- Seat for the spring that clamps a motor brake's friction disc; it turns with the rotor shaft.
- Datum: outer face of the shaft's ball bearing. The bearing's inner ring is 28.8 across there; its seal and outer ring must not be touched.
- The spring's foot is a ring from 25.4 mm outward. It must sit 2 mm above the datum, level with the fixed plate round it.
- Shaft: 25 mm, with two flats 22.5 apart from just below the datum upward.
- A still wave washer, 31 inside, surrounds the space.
- Load: up to 1800 N from the spring. The brake slips at up to 6 N m, and none of that may turn this part on the shaft.
- 240 a year.

A flat ring 2 mm thick puts the spring at the right height and passes its force straight into the bearing's inner ring. It is laser cut from 304 sheet and tumbled, so that no burr tilts the spring. No turning is needed.

The outside is 28.5, which stays on the inner ring and 1.25 mm clear of the still washer. On the land of about 135 mm² round a 25.3 bore, 1800 N is 13 MPa.

The bore has two flats, 22.7 apart. They engage the shaft's flats with 0.1 mm a side, which suits a laser-cut edge and still stops the ring from turning when the brake slips. A plain round bore would leave that to friction and wear the bearing's face.

CAD program (CadQuery, mm):

```python
"""Brake collar. Seat of the spring that clamps the star, the brake's friction disc. It is a disc spring, and in the robot arm's wrist a wave spring.

The star slips at 6 N m in the arm's two lowest joints, 2.9 in the elbow and 0.8 in the wrist: twice what the loaded arm pushes back, and under the reducers' momentary limits."""

import cadquery as cq

REAR_BEARING = (25, 37, 7)
PLATE_LIP = 1
STAR_COLLAR_D = 28.5
BEARING_SPRING = (31, 36.6, 1)
SHAFT_FLATS = 22.5
STAR_COLLAR_T = PLATE_LIP + BEARING_SPRING[2]
outside = STAR_COLLAR_D
t = STAR_COLLAR_T

bore = (
    cq.Workplane("XY")
    .circle(REAR_BEARING[0] / 2 + 0.15)
    .extrude(t)
    .intersect(cq.Workplane("XY").rect(outside, SHAFT_FLATS + 0.2).extrude(t))
)
ring = cq.Workplane("XY").circle(outside / 2).extrude(t).cut(bore)

result = ring
```
